An angle sensor reads a magnet in the end of a knee hinge's pin. Your piece closes the hinge drum under the sensor's circuit board. Datum: the pin's axis and the drum's rim face.

The magnet is 8 mm across, its face level with the rim, and it turns through some 130° against the drum. The board lies on your outer face, and its underside should stand 1.5 to 2.5 mm from the magnet. A round cover, 49.4 mm across, sits on your outer face too. Two 2.9 mm screws, 17 mm either side of the axis, pass through cover, board and your piece into the drum. Don't disturb the magnet's field or touch the magnet. Your edge stays visible between black parts. One to a machine, 2,000 a year.

Steel sheet would draw the magnet's field aside, so the plate is aluminium. 5052-H32 at 2 mm sets the board in the middle of its distance range without spacers, and stays flat under two screws.

It is a disc of 49.4 mm, flush with the cover. The hole in the middle is 12 mm, 2 mm clear of the magnet all round, so that play in the hinge can't make them rub. The metal left round it carries the board and keeps it off the turning parts below. Two 3.2 mm holes pass the screws.

All of this is one flat laser profile, with nothing to bend, tap or ream. It is tumbled so that no burr lifts the board, then painted black to match its neighbours.

The model, in CadQuery:

```python
"""Sensor plate."""

import cadquery as cq

CLEAR = {2.9: 3.2, 3: 3.4, 3.5: 4, 4: 4.5, 5: 5.5}  # clearance holes, by the screw's diameter
DRUM_D = 50
DRUM_SCREW = 17
CAP_T = 2
SENSOR_MAGNET_D = 8
CAP_D = DRUM_D - 0.6

plate = (
    cq.Workplane("XY")
    .circle(CAP_D / 2)
    .circle(SENSOR_MAGNET_D / 2 + 2)
    .pushPoints([(-DRUM_SCREW, 0), (DRUM_SCREW, 0)])
    .circle(CLEAR[2.9] / 2)
    .extrude(CAP_T)
)

result = plate
```
